800,000 a year are needed of this terminal, four for each hot-swap fan plug. It joins a lead to a post on the server's board. x runs back from its nose, z up from its floor.

- Post: 0.64 mm square, centred 0.6 mm above the floor. It comes through a 0.8 mm square hole and reaches at least x 4.3.
- Lead: 0.13 mm² of strands, 1.3 mm over the insulation. It is pulled and shaken in use.
- Cell in the plastic housing: 1.75 mm wide; 1.1 mm high up to x 3, rising to 1.65 mm from x 5.9; open to the rear.
- The cell's floor has a window 1 mm wide, from the nose to x 1.65, for locking.
- Current 0.95 A; the joint must stay good for five years in air of 45 °C.

The piece is spring and conductor at once, so I choose phosphor bronze strip, 0.2 mm thick, stamped in a progressive die. Gold plating keeps the light contact pressure reliable for years.

Two leaves run forward from a box section and close to a gap of 0.28 mm at x 3. The post spreads each by (0.64 − 0.28) / 2 = 0.18 mm, for an estimated 0.7 N. Their tips flare to 0.88 mm, wider than the hole that the post comes through, which leads it between them. The post wipes at least 1.3 mm past the pinch.

A lance, 1.1 mm long, leans 16° out of the floor and drops 0.3 mm into the window. It stops the lead from pulling the contact out. The tongue that carries it hangs on a 0.9 mm stem, which lets it spring.

At the rear one crimp closes on the strands and a second on the insulation, so that shaking does not work the strands. The whole is 13.2 mm long.

The part in CadQuery (millimetres):

```python
"""Contact. A box with two tapered leaves that pinch the post, a lance, a conductor crimp and an insulation crimp."""

from math import radians, tan
import cadquery as cq

STRIP, BEND_R, CONTACT_L, CONTACT_W = 0.2, 0.4, 13.2, 1.6
BOX, BOX_H, NECK_H = (6.2, 8.3), 1.6, 0.8
CORE_CRIMP, CORE_WINGS, CORE_CLOSED, CORE = (9.2, 10.9), 1.2, (1.2, 0.7), (0.56, 0.25)  # closes on the bare strands, 0.13 mm2
GRIP_CRIMP, GRIP_WINGS, GRIP_H = (11.8, CONTACT_L), 1.7, 1.5  # closes round the insulation
LEAF_TIP, LEAF_KNEE, LEAF_ROOT, LEAF_FOOT, LEAF_TOP, LEAF_IN, LEAF_FLARE = 2.3, 3, 5.9, 0.4, 1, 9, 23  # a post spreads each leaf by 0.18, at 0.7 N
LANCE_X, LANCE_L, LANCE_W, LANCE_ANGLE = 0.4, 1.1, 0.8, 16
TONGUE_L, TONGUE_W, STEM_W = 2.1, 1.5, 0.9  # the tongue carries the lance; its stem is the lance's spring


def section(x):
    """A workplane across the contact at x."""
    return cq.Workplane("YZ", origin=(x, 0, 0))


def channel(workplane, height, width=CONTACT_W, radius=BEND_R):
    """The contact's section: a U of strip."""
    outer, inner, bend = width / 2, width / 2 - STRIP, radius + STRIP
    return (
        workplane
        .moveTo(-outer, height)
        .lineTo(-outer, bend)
        .tangentArcPoint((bend, -bend))
        .lineTo(outer - bend, 0)
        .tangentArcPoint((bend, bend))
        .lineTo(outer, height)
        .lineTo(inner, height)
        .lineTo(inner, bend)
        .tangentArcPoint((-radius, -radius))
        .lineTo(radius - inner, STRIP)
        .tangentArcPoint((-radius, radius))
        .lineTo(-inner, height)
        .close()
    )


def rounded_bar(start, end, width, height, radius, foot=0):
    """A bar along the contact with rounded long edges, its underside at foot."""
    return (
        cq.Workplane("XY", origin=(start, 0, foot))
        .box(end - start, width, height, centered=(False, True, False))
        .edges("|X")
        .fillet(radius)
    )


def crimps():
    """The conductor barrel and the insulation barrel as closed on the lead, with the necks that lead to them."""
    core_hole = (
        section(CORE_CRIMP[0])
        .center(0, STRIP + CORE[1] / 2)
        .slot2D(*CORE)
        .extrude(CORE_CRIMP[1] - CORE_CRIMP[0])
    )
    core = rounded_bar(*CORE_CRIMP, *CORE_CLOSED, 0.3).cut(core_hole)

    grip_gap = (
        section(GRIP_CRIMP[0])
        .center(0, GRIP_H)
        .rect(0.4, GRIP_H)
        .extrude(GRIP_CRIMP[1] - GRIP_CRIMP[0])
    )
    grip = (
        rounded_bar(*GRIP_CRIMP, CONTACT_W, GRIP_H, BEND_R + STRIP)
        .cut(rounded_bar(*GRIP_CRIMP, CONTACT_W - 2 * STRIP, GRIP_H - 2 * STRIP, BEND_R, foot=STRIP))
        .cut(grip_gap)
    )

    barrels = core.union(grip)
    for open_end, closed_end in zip((BOX[1], GRIP_CRIMP[0]), CORE_CRIMP):
        wide = channel(section(open_end), NECK_H)
        neck = channel(wide.workplane(offset=closed_end - open_end), NECK_H + 0.1, CORE_CLOSED[0], 0.15)
        barrels = barrels.union(neck.loft(ruled=True))
    return barrels


crimped = True

side, wall_foot = CONTACT_W / 2, BEND_R + STRIP
knee = side - (LEAF_ROOT - LEAF_KNEE) * tan(radians(LEAF_IN))
wings = [(BOX[1], CONTACT_L, NECK_H), (*CORE_CRIMP, CORE_WINGS), (*GRIP_CRIMP, GRIP_WINGS)]

leaf = [(BOX[0], side), (LEAF_ROOT, side), (LEAF_KNEE, knee), (LEAF_TIP, knee + (LEAF_KNEE - LEAF_TIP) * tan(radians(LEAF_FLARE)))]
leaf_profile = (
    cq.Workplane("XZ")
    .polyline([
        (LEAF_TIP, LEAF_FOOT), (LEAF_KNEE, LEAF_FOOT), (LEAF_ROOT, wall_foot), (BOX[0], wall_foot),
        (BOX[0], BOX_H), (LEAF_ROOT, BOX_H), (LEAF_KNEE, LEAF_TOP), (LEAF_TIP, LEAF_TOP),
    ])
    .close()
    .extrude(side, both=True)
)
part = (
    cq.Workplane("XY")
    .polyline(leaf + [(x, y - STRIP) for x, y in leaf[::-1]])
    .close()
    .extrude(BOX_H)
    .intersect(leaf_profile)
    .mirror("XZ", union=True)
)

for start, end, height in [(*BOX, BOX_H), *([] if crimped else wings)]:
    part = part.union(channel(section(start), height).extrude(end - start))
if crimped:
    part = part.union(crimps())

lance_window = (
    cq.Workplane("XY", origin=(LANCE_X, 0, 0))
    .box(LANCE_L, LANCE_W, STRIP, centered=(False, True, False))
)
tongue = (
    cq.Workplane("XY")
    .box(BOX[0], STEM_W, STRIP, centered=(False, True, False))
    .union(cq.Workplane("XY").box(TONGUE_L, TONGUE_W, STRIP, centered=(False, True, False)))
    .cut(lance_window)
)
lance = (
    cq.Workplane("XY", origin=(0, 0, -STRIP))
    .box(LANCE_L, LANCE_W, STRIP, centered=(False, True, False))
    .rotate((0, 0, 0), (0, 1, 0), LANCE_ANGLE)
    .translate((LANCE_X, 0, STRIP))
)

result = part.union(tongue).union(lance)
```
